Please design the piece that holds a capacitive probe still to nanometres inside a piezo stage. The probe is a steel cylinder, Ø8 × 7, lying horizontally; its upper half rests in a nest in the aluminium frame. Heights are from its axis, lengths from its sensing face.

Beside the nest the frame has a flat that faces down, 0.5 below the axis, in a bay 16.4 wide. It holds two M2 threads, 12 apart, 2.5 behind the sensing face. A moving table stands 0.2 in front of that face and comes up to 0.15 closer. A Ø1 lead leaves the probe's side 5.8 behind the face and must stay free. A dust cover lies 6.5 below the axis.

The probe is set on a feeler strip and then fixed, so fixing must not shift it, and it must come out again for service. It carries no load but its own 2.3 g. Dry room, 300 a year.

A saddle from below presses the probe up into its nest, square to the direction that is measured, so tightening doesn't push it along its axis.

The saddle has the probe's own Ø8 curve. Its top ends 0.4 mm short of the frame's flat, so the screws squeeze the probe and not the frame. It is 4 mm thick along the axis and centred on the threads. That puts it from 0.5 to 4.5 mm behind the sensing face, clear of the table in front and of the lead behind.

At 16 mm wide it has 0.2 mm of play on each side. The ears are 2.3 mm thick, which brings the M2 heads up out of the cover's way. Under the probe a belly 8 mm wide leaves 2 mm of metal, and stops 0.5 mm above the cover.

I mill it from 7075-T6, since the ears are small and bend under the screws. Light torque is enough for so light a probe.

The model, in FreeCAD:

```python
"""Probe clamp. z = 0 is the frame's underside, 8 below the probe's axis; the sensing face lies at y = 2.5."""

import FreeCAD as App
import Part
from FreeCAD import Vector

AXIS_Z = 8  # the probe's axis
M2_CLEAR = 2.2
TABLE_Z = 2  # underside of the moving table; the belly ends level with it
PROBE_D = 8
BAY_Z = 7.5
SADDLE_L = 16
SADDLE_T = 4
SADDLE_PITCH = 12
SADDLE_GAP = 0.4
SADDLE_EAR_Z = 4.8
SADDLE_BELLY = 8


def pair(pitch, y, x=0):
    """Two places, a pitch apart along x."""
    return [(x + pitch / 2, y), (x - pitch / 2, y)]


def saddle_outline():
    """The probe clamp from the front; it stops short of the frame, so that its screws squeeze the probe."""
    top = BAY_Z - SADDLE_GAP
    points = [
        (-SADDLE_L / 2, top),
        (-SADDLE_L / 2, SADDLE_EAR_Z),
        (-SADDLE_BELLY / 2, SADDLE_EAR_Z),
        (-SADDLE_BELLY / 2, TABLE_Z),
        (SADDLE_BELLY / 2, TABLE_Z),
        (SADDLE_BELLY / 2, SADDLE_EAR_Z),
        (SADDLE_L / 2, SADDLE_EAR_Z),
        (SADDLE_L / 2, top),
        (-SADDLE_L / 2, top),
    ]
    return Part.Face(Part.makePolygon([Vector(x, -SADDLE_T / 2, z) for x, z in points]))


clamp = saddle_outline().extrude(Vector(0, SADDLE_T, 0))
probe = Part.makeCylinder(PROBE_D / 2, SADDLE_T + 2, Vector(0, -SADDLE_T / 2 - 1, AXIS_Z), Vector(0, 1, 0))
holes = [Part.makeCylinder(M2_CLEAR / 2, BAY_Z, Vector(x, y, 0)) for x, y in pair(SADDLE_PITCH, 0)]
clamp = clamp.cut([probe] + holes)

result = clamp
Part.show(result)
```
